Where a painting robot's turret turns on its base, the reducer's edge would be open to overspray and fingers. A guard that turns with the turret should cover it.

Measured from the waist axis, with z = 0 on the underside of the gear case:

- The gear case is 393.8 mm across and rises to z = 70. Its underside has six M6 threads, 16 mm deep, on a 378 mm circle.
- The reducer's flange, 360 mm across, hangs from z = 0 to -30.
- The fixed base begins at z = -32. Nothing may touch it.
- A fixed stop post passes outside, its inner face 214 mm from the axis.
- A stop lug 152 mm wide sticks out of the case from z = 2 to 68, centred midway between two of the threads.
- No load beyond its own weight and a knock in cleaning.
- 400 a year.

This is a guard, so clearances settle most of it. It is sand cast in A356 as a ring, then turned all over and painted.

The outside radius is 212 mm, which passes the stop post with 2 mm to spare. The bore of 394 mm slides over the gear case and centres the ring. An inward lip 12 mm thick lies against the case's underside and takes six M6 screws. Its 364 mm bore clears the reducer's flange by 2 mm all round.

A skirt hangs to z = -22. It hides most of the flange's edge and stays 10 mm above the base. The upper sleeve ends at z = 38. A gap 154 mm wide, from z = 1 upward, lets the stop lug out with 1 mm on each side. Below it the ring stays whole, so it keeps its shape. A groove 6 mm wide and 5 deep runs round the outside, except at the gap.

The part in CadQuery (millimetres):

```python
"""Waist ring."""

import cadquery as cq

EDGE_BREAK = 0.4
CLEAR = {6: 6.6}
LUG_W, LUG_H = 152, 66
FLANGE, HEIGHT = 180, 70
CASE_R = 197
RING_R, RING_LOW, RING_HIGH, RING_LIP, RING_BOLTS = 212, -22, 38, 12, 189
RING_SEAM = (RING_R - 5, 2, 8)  # the groove round the ring: its floor's radius, and its two sides
WAIST_MOTOR_ANGLE = 135
LUG_TURN = 180 - WAIST_MOTOR_ANGLE
LUG_Z = (HEIGHT - LUG_H) / 2

seam_r, seam_low, seam_high = RING_SEAM
WAIST_RING = [
    (CASE_R + 1, RING_LOW + 1),
    (CASE_R + 2, RING_LOW),
    (RING_R - 3, RING_LOW),
    (RING_R, RING_LOW + 3),
    (RING_R, seam_low - EDGE_BREAK),
    (RING_R - EDGE_BREAK, seam_low),
    (seam_r, seam_low),
    (seam_r, seam_high),
    (RING_R - EDGE_BREAK, seam_high),
    (RING_R, seam_high + EDGE_BREAK),
    (RING_R, RING_HIGH - 4),
    (RING_R - 4, RING_HIGH),
    (CASE_R + 1, RING_HIGH),
    (CASE_R, RING_HIGH - 1),
    (CASE_R, 0),
    (FLANGE + 2, 0),
    (FLANGE + 2, -RING_LIP),
    (CASE_R + 1, -RING_LIP),
]
RING_GAP = LUG_W + 2  # for the stop lug

ring = cq.Workplane("XZ").polyline(WAIST_RING).close().revolve(360, (0, 0), (0, 1))

gap = (
    cq.Workplane("XY", origin=(0, 0, LUG_Z - 1))
    .box(2 * RING_R, RING_GAP, RING_HIGH, centered=(False, True, False))
    .rotate((0, 0, 0), (0, 0, 1), LUG_TURN)
)

holes = (
    cq.Workplane("XY", origin=(0, 0, -RING_LIP - 1))
    .polarArray(RING_BOLTS, 15, 360, 6)
    .circle(CLEAR[6] / 2)
    .extrude(RING_LIP + 2)
)

result = ring.cut(gap).cut(holes)
```
